Turning frame that joins a palletizing robot's waist to its shoulder. Datum: waist axis and base underside; x forward, y left, z up, mm.

- Waist reducer, from below: face z 285, spigot 480, flange 560.
- Shoulder reducers: axis x 300, z 815; faces y ±295, spigots 315, flanges 370. The arms between them fill y ±185.
- Gears in oil, z 330 to 406: centres 243 and 366 out, at 138°; radii 96 and 33. A cover closes them at z 406.
- Fixed cable tube, 120, on the waist axis; sealed below z 406, hood above.
- Pins, 40: balancer x 300, y 303, z 1,060; rod x 0, y −368, z 935.
- Buffers, 100 wide, up to 109 kN, at (x, y, z): (535, 70/−52/−154, 617); (425, 144, 567), facing back; (−291, 12/−89, 427), leaning 25° back.
- Base's stop pin: radius 505, top z 257.
- Shoulder torque 12.3 kNm. Hosed down. 400 a year.

Little here is flat or straight, and at 400 a year a sand pattern pays where a weldment would need many plates and a jig. Ductile iron takes the blows of the buffers.

The waist ring stands under the deck, a flared skirt stiffens the deck's edge, and two cheeks rise from it. Each cheek is a 20 mm web with a rim 94 mm deep, open toward the arm, so a core can form both. Raised rings make the cheeks 26 mm thick at the reducer seats.

Three buffers stand on a ledge at the front. Ledge and wall form one angle beam from cheek to cheek. I estimate 185 MPa there in an overrun, against a yield of 320; that is still to be tested.

The gear room is cast into the deck. Every seat stands on a raised pad, so only pads and bores are machined, from four sides; the buffers' threads are drilled in a jig. A lug under the front edge meets the stop pin. Small holes drain the deck after hosing.

CAD program (CadQuery, mm):

```python
"""Frame."""

import math
import cadquery as cq


class Holes:
    def __init__(self, places, d, depth, thread=0):
        self.places, self.d, self.depth, self.thread = places, d, depth, thread


class Seat:  # a faced pad of that diameter, with bores (diameter, depth)
    def __init__(self, place, pad, steps):
        self.place, self.pad, self.steps = place, pad, steps


PITCH = {3: 0.5, 4: 0.7, 5: 0.8, 6: 1, 8: 1.25, 10: 1.5, 12: 1.75, 16: 2, 20: 2.5, 24: 3}
LEFT, RIGHT = SIDES = -1, 1
X_AXIS, Y_AXIS, Z_AXIS = (1, 0, 0), (0, 1, 0), (0, 0, 1)


def pos(x, y, z=0):
    return cq.Location(cq.Vector(x, y, z))


def rot(axis, angle):
    return cq.Location(cq.Vector(0, 0, 0), cq.Vector(*axis), angle)


OVER, UPRIGHT = rot(X_AXIS, 180), rot(X_AXIS, 90)


def polar(r, angle):
    return r * math.cos(math.radians(angle)), r * math.sin(math.radians(angle))


def circle(count, d, start=0):
    return [polar(d / 2, start + 360 * k / count) for k in range(count)]


def four(x, y, *r):
    return [(x, y, *r), (-x, y, *r), (-x, -y, *r), (x, -y, *r)]


def on(face, spots):
    return [face * pos(*spot) for spot in spots]


def flank(side, z, x=0, y=0):
    """A face that looks outward, z from a link's middle."""
    return pos(x, y, side * z) * rot(X_AXIS, 90 - 90 * side)


def facing(at, out, along):
    return cq.Location(cq.Plane(origin=at, xDir=along, normal=out))


def tapped(places, d, thread, through=False):
    return Holes(places, d, thread if through else thread + 3 * PITCH[d], thread)


def gauge_holes(places, depth):
    """A ground pin through two of these sets an axis's zero."""
    return Holes(places, 8, depth)


def ramp(d, length):
    """Where a seal's lead-in starts: wider than a bore, or, with a negative length, narrower than a shaft."""
    return round(d + 2 * length * math.tan(math.radians(SEAL_RAMP)), 2)


DAMPER_D = 100
DAMPER_STUD = 16
GAUGE_WAIST = 325
GAUGE_ARM = 208
GAUGE_LEAN = 30
SHOULDER_OUT, SHOULDER_UP = 300, 815
REAR_LEVER = -300, 120
BALANCER_LEVER = 245
BALANCER_Z = 330
LOWER_ROD_Z = 395
DRAFT = 1.5
LEAD_IN = 0.6
SEAL_RAMP = 30
RING_LEAD = 3
PIVOT_BORE = 40
EYE_STAND = 27


def pin_seat(place, depth):
    return Seat(place, 84, [(PIVOT_BORE, depth)])


STOP_PIN_X = 505
SKIRT_Z, DECK_EDGE, DECK_UNDER, DECK_Z, DECK_PAD = 185, 345, 380, 398, 406
SKIRT_CORNERS, SKIRT_WALL = four(30, 10, 354), 12
DECK_CORNERS = [(320, 210, 160), (-280, 210, 160), (-280, -210, 160), (320, -210, 160)]
CHEEK_IN, CHEEK_WEB, CHEEK_OUT, CHEEK_FACE, CHEEK_RIM, CHEEK_R = 195, 269, 289, 295, 22, 250
CHEEK_FRONT = [(25, 300, 50), (385, 300, 50), (620, 500, -180), (SHOULDER_OUT, SHOULDER_UP, CHEEK_R)]
BALANCER_EAR = SHOULDER_OUT, SHOULDER_UP + BALANCER_LEVER
ROD_EAR = SHOULDER_OUT + REAR_LEVER[0], SHOULDER_UP + REAR_LEVER[1]
CHEEK_CORNERS = {LEFT: [*CHEEK_FRONT, (*BALANCER_EAR, 55), CHEEK_FRONT[-1]], RIGHT: [*CHEEK_FRONT, (*ROD_EAR, 55), (-220, 690, -250)]}
WAIST_SEAT_Z, WAIST_SPIGOT, WAIST_FLANGE = 285, 480, 560
WAIST_CASE_SCREWS = circle(16, 524, 11)
GEAR_MODULE, CENTRE_TEETH, IDLER_TEETH, PINION_TEETH, GEAR_BEARING = 3, 100, 62, 20, 138
IDLER_OUT = GEAR_MODULE * (CENTRE_TEETH + IDLER_TEETH) / 2
PINION_OUT = IDLER_OUT + GEAR_MODULE * (IDLER_TEETH + PINION_TEETH) / 2
GEAR_LINE = rot(Z_AXIS, GEAR_BEARING)
GEAR_ROOM = [(IDLER_OUT, 0, 104), (PINION_OUT, 0, 66)]
GEAR_COVER = [(IDLER_OUT, 0, 132), (PINION_OUT, 0, 118)]
GEAR_COVER_SCREWS = [(141, 60), (141, -60), (250, 118), (250, -118), (366, 104), (366, -104), (470, 0)]
GEAR_COVER_DOWELS = [(196, 108), (310, -108)]  # they hold the gears' centres
SHOULDER_SPIGOT = 315
SHOULDER_FLANGE = 370
SHOULDER_CASE_SCREWS = circle(16, 344, 11.25)
FORK_PADS = [facing((-385, s * 376, DECK_EDGE), (0, s, 0), (1, 0, 0)) for s in SIDES]
LEDGE_X, LEDGE_Z, LEDGE_HALF = 535, 617, CHEEK_WEB - 10  # ledge and wall make one angle beam from cheek to cheek
LEDGE_DAMPERS = [pos(LEDGE_X, y, LEDGE_Z) for y in (70, -52, -154)]  # two for the lower arm, one for the crank's horn
LEDGE = [(LEDGE_X + x, LEDGE_Z + z, 12) for x, z in ((42, -14), (-92, -14), (-92, -36), (42, -24))]
LEDGE_WALL = [(LEDGE_X + x, LEDGE_Z + z, 12) for x, z in ((-84, -8), (-96, -8), (-96, -92), (-88, -92))]
REAR_DAMPER = facing((LEDGE_X - 110, 144, LEDGE_Z - 50), (-1, 0, 0), (0, 1, 0))  # for the lower arm's horn
DECK_DAMPERS = [pos(-291, y, 427) * rot(Y_AXIS, -25) for y in (12, -89)]  # for the crank
DAMPERS = [*LEDGE_DAMPERS, REAR_DAMPER, *DECK_DAMPERS]
HOOD_PAD, HOOD_SCREWS = 216, circle(4, 194, 45)
DECK_CLIPS, MAST = [pos(-75, 292, 426), pos(-110, -250, 426)], pos(200, -12, DECK_PAD)
MAST_SCREWS = [(-20, 0), (20, 0)]
FRAME_PINS = [UPRIGHT * flank(LEFT, BALANCER_Z - EYE_STAND, *BALANCER_EAR), UPRIGHT * flank(RIGHT, LOWER_ROD_Z - EYE_STAND, *ROD_EAR)]
CHEEK_FACES = [UPRIGHT * flank(s, CHEEK_FACE, SHOULDER_OUT, SHOULDER_UP) for s in SIDES]
DECK_SEATS = [Seat(pos(0, 0, DECK_PAD), HOOD_PAD, [(150, 12), (126, DECK_PAD - DECK_UNDER)]),
              *[Seat(face, 44, []) for face in DECK_CLIPS], Seat(MAST, 100, [])]
FRAME_SEATS = [Seat(pos(0, 0, WAIST_SEAT_Z) * OVER, WAIST_FLANGE, [(WAIST_SPIGOT, 40)]), *DECK_SEATS,
               *[Seat(face, SHOULDER_FLANGE + 10, [(SHOULDER_SPIGOT, CHEEK_FACE - CHEEK_WEB)]) for face in CHEEK_FACES],
               *[pin_seat(face, 52) for face in FRAME_PINS], *[Seat(face, 60, []) for face in FORK_PADS]]
FRAME_MOUTHS = [(FRAME_SEATS[0].place, WAIST_SPIGOT)]
FRAME_HOLES = [tapped(on(pos(0, 0, WAIST_SEAT_Z) * OVER, WAIST_CASE_SCREWS), 12, 28), tapped(on(GEAR_LINE * pos(0, 0, DECK_PAD), GEAR_COVER_SCREWS), 10, 16),
               *[tapped(on(face, SHOULDER_CASE_SCREWS), 12, CHEEK_FACE - CHEEK_WEB, True) for face in CHEEK_FACES],
               tapped(FORK_PADS, 24, 30), tapped([*DECK_CLIPS, *on(MAST, MAST_SCREWS), *on(pos(0, 0, DECK_PAD), HOOD_SCREWS)], 6, 14),
               gauge_holes([UPRIGHT * pos(SHOULDER_OUT, SHOULDER_UP) * flank(s, CHEEK_OUT, *polar(GAUGE_ARM, angle)) for s, angle in ((LEFT, 90 - GAUGE_LEAN), (RIGHT, 180))], 22),
               Holes(on(GEAR_LINE * pos(0, 0, DECK_PAD), GEAR_COVER_DOWELS), 8, 13)]
DECK_DRAINS = Holes(on(pos(0, 0, DECK_Z), [(310, 110), (310, -110), (-350, -38), (-230, -230), (150, 305), (150, -305)]), 8.5, DECK_Z - DECK_UNDER)
FRAME_JIG_HOLES = [tapped(DAMPERS, 12, DAMPER_STUD + 3), gauge_holes([pos(0, -GAUGE_WAIST, DECK_Z)], 20)]
BELOW_DECK = cq.Workplane("XY").box(2000, 2000, DECK_UNDER + 6, centered=(True, True, False)).val()


def group(shapes):
    return cq.Workplane("XY").newObject(shapes)


def outline(corners, z, grow=0):
    """The wire of a band drawn round the corners, at height z."""
    discs = [(cq.Vector(x, y, z), r + grow) for x, y, r in corners]
    if len(discs) == 1:
        return cq.Wire.makeCircle(discs[0][1], discs[0][0], cq.Vector(0, 0, 1))
    normals = []
    for (a, ra), (b, rb) in zip(discs, discs[1:] + discs[:1]):
        normals.append(math.degrees(math.atan2((b - a).y, (b - a).x) - math.acos((ra - rb) / (b - a).Length)))
    edges = []
    for k, (centre, r) in enumerate(discs):
        come, go, (after, r_after) = normals[k - 1], normals[k], discs[(k + 1) % len(discs)]
        turn = (go - come) % 360 - 360 * (r < 0)
        edges.append(cq.Edge.makeThreePointArc(*[centre + cq.Vector(*polar(r, come + turn * part)) for part in (0, 0.5, 1)]))
        edges.append(cq.Edge.makeLine(centre + cq.Vector(*polar(r, go)), after + cq.Vector(*polar(r_after, go))))
    return cq.Wire.assembleEdges(edges)


def slab(corners, z0, z1, edge=0, grow=0, draft=DRAFT):
    """A drafted block, widest at z0, with its rim at z1 rounded."""
    lean = abs(z1 - z0) * math.tan(math.radians(draft))
    block = cq.Workplane(obj=cq.Solid.makeLoft([outline(corners, z0, grow), outline(corners, z1, grow - lean)], True))
    if edge:
        block = block.faces(">Z" if z1 > z0 else "<Z").edges().fillet(edge)
    return block.val()


def boss(face, d, height):
    """A round drafted pad that ends at the face."""
    return slab([(0, 0, d / 2)], -height, 0, grow=height * math.tan(math.radians(DRAFT))).moved(face)


def prism(corners, z0, z1, edge=0):
    block = cq.Workplane(obj=cq.Solid.extrudeLinear(outline(corners, min(z0, z1)), [], cq.Vector(0, 0, abs(z1 - z0))))
    if edge:
        block = block.faces("|Z").edges().fillet(edge)
    return block.val()


def rod(d, z0, z1):
    return cq.Solid.makeCylinder(d / 2, abs(z1 - z0), cq.Vector(0, 0, min(z0, z1)), cq.Vector(0, 0, 1))


def spun(profile):
    """A profile as (diameter, z), turned about Z."""
    return cq.Workplane("XZ").polyline([(d / 2, z) for d, z in profile]).close().revolve(360, (0, 0, 0), (0, 1, 0)).val()


def drill(body, *patterns):
    """Threads are drawn at their major diameter, with the tap drill's hole under them."""
    for holes in patterns:
        if 0 < holes.thread < holes.depth:
            steps = [(holes.d, holes.thread), (round(holes.d - PITCH[holes.d], 1), holes.depth)]
        else:
            steps = [(holes.d, holes.depth)]
        tool = spun(stepped(steps))
        body = body.cut(group([tool.moved(place) for place in holes.places]))
    return body


def stepped(steps, lead=0):
    tops = [lead] + [depth for _, depth in steps]
    walls = [point for (d, depth), top in zip(steps, tops) for point in ((d, -top), (d, -depth))]
    return [(0, 0), *([(steps[0][0] + 2 * lead, 0)] if lead else []), *walls, (0, -tops[-1])]


def bore(body, seats):
    return body.cut(group([spun(stepped(seat.steps, LEAD_IN)).moved(seat.place) for seat in seats if seat.steps]))


def flare(body, mouths):
    """Lead-ins for O-rings; a mouth is a place and its bore."""
    return body.cut(group([spun([(0, 0), (ramp(d, RING_LEAD), 0), (d, -RING_LEAD), (0, -RING_LEAD)]).moved(place) for place, d in mouths]))


def cheek(side):
    """One side of the frame: a dished wall, open toward the arm."""
    corners, face = CHEEK_CORNERS[side], flank(side, CHEEK_FACE, SHOULDER_OUT, SHOULDER_UP)
    pin = UPRIGHT.inverse * FRAME_PINS[side == RIGHT]
    pin_z = abs(pin.toTuple()[0][2])
    lifting = pos(SHOULDER_OUT, SHOULDER_UP, side * 233) * rot(Z_AXIS, 16) * rot(Y_AXIS, 90)
    wall = (
        cq.Workplane(obj=slab(corners, side * CHEEK_IN, side * CHEEK_OUT, 28))
        .faces("<Z" if side == RIGHT else ">Z").edges().fillet(7)
        .cut(slab(corners, side * (CHEEK_IN - 1), side * CHEEK_WEB, 10, grow=-CHEEK_RIM))
        .union(group([boss(face, SHOULDER_FLANGE + 10, 12), boss(pin, 84, pin_z - CHEEK_WEB + 18)]))
        .cut(prism([(150, 448, 38), (220, 448, 38)], side * 150, side * 320))  # hand hole
        .cut(group([rod(SHOULDER_SPIGOT - 10, -40, 20).moved(face), rod(32, -130, 20).moved(pin),
                    rod(36, side * 250, side * 320).moved(pos(165, 645))]))
        .cut(rod(40, CHEEK_R - 35, CHEEK_R + 5).moved(lifting))  # lifting hole
    )
    return cq.Workplane(obj=wall.val().moved(UPRIGHT)).cut(BELOW_DECK).val()


def skirt(wall=0):
    bowl = cq.Solid.makeLoft([outline(SKIRT_CORNERS, SKIRT_Z, -1.4 * wall), outline(DECK_CORNERS, DECK_EDGE, -1.4 * wall)], True)
    return cq.Workplane(obj=bowl).union(slab(DECK_CORNERS, DECK_EDGE, DECK_UNDER if wall else DECK_Z, 12, grow=-1.4 * wall))


def frame_casting():
    cover_room = slab(GEAR_COVER, 480, DECK_PAD - 1, grow=4).moved(GEAR_LINE)
    return (
        skirt()
        .union(group([slab([(-385, s * 325, 44), (-330, s * 270, 60)], DECK_EDGE, z, 10) for s in SIDES for z in (290, DECK_Z - 4)]))  # fork-lift lugs
        .union(group([boss(pad, 60, 30) for pad in FORK_PADS]))
        .union(slab([(STOP_PIN_X + 5, 0, 15), (420, 0, 22)], DECK_EDGE, 200, 6))  # meets the stop pin
        .cut(skirt(SKIRT_WALL))
        .union(boss(pos(0, 0, WAIST_SEAT_Z) * OVER, WAIST_FLANGE, DECK_UNDER - WAIST_SEAT_Z + 5))
        .union(slab(GEAR_COVER, DECK_UNDER + 4, 314, 10, grow=-4).moved(GEAR_LINE))
        .union(slab(GEAR_COVER, DECK_UNDER + 2, DECK_PAD).moved(GEAR_LINE))
        .union(group([cheek(side) for side in SIDES]))
        .union(group([prism(corners, -LEDGE_HALF, LEDGE_HALF).moved(UPRIGHT) for corners in (LEDGE, LEDGE_WALL)]))
        .union(group([boss(pad, DAMPER_D, 14) for pad in (*LEDGE_DAMPERS, REAR_DAMPER)]))
        .union(group([boss(pad, DAMPER_D, 70).cut(BELOW_DECK).cut(cover_room) for pad in DECK_DAMPERS]))
        .union(group([boss(seat.place, seat.pad, 34 if seat.place in DECK_CLIPS else 14) for seat in DECK_SEATS]))
        .cut(group([rod(WAIST_SPIGOT - 10, 250, DECK_UNDER), rod(116, 300, 430)]))
        .cut(prism(GEAR_ROOM, 330, 440, 6).moved(GEAR_LINE))
    )


frame = frame_casting()
frame = bore(frame, FRAME_SEATS)
frame = flare(frame, FRAME_MOUTHS)
frame = drill(frame, *FRAME_HOLES, *FRAME_JIG_HOLES, DECK_DRAINS)

result = frame
```
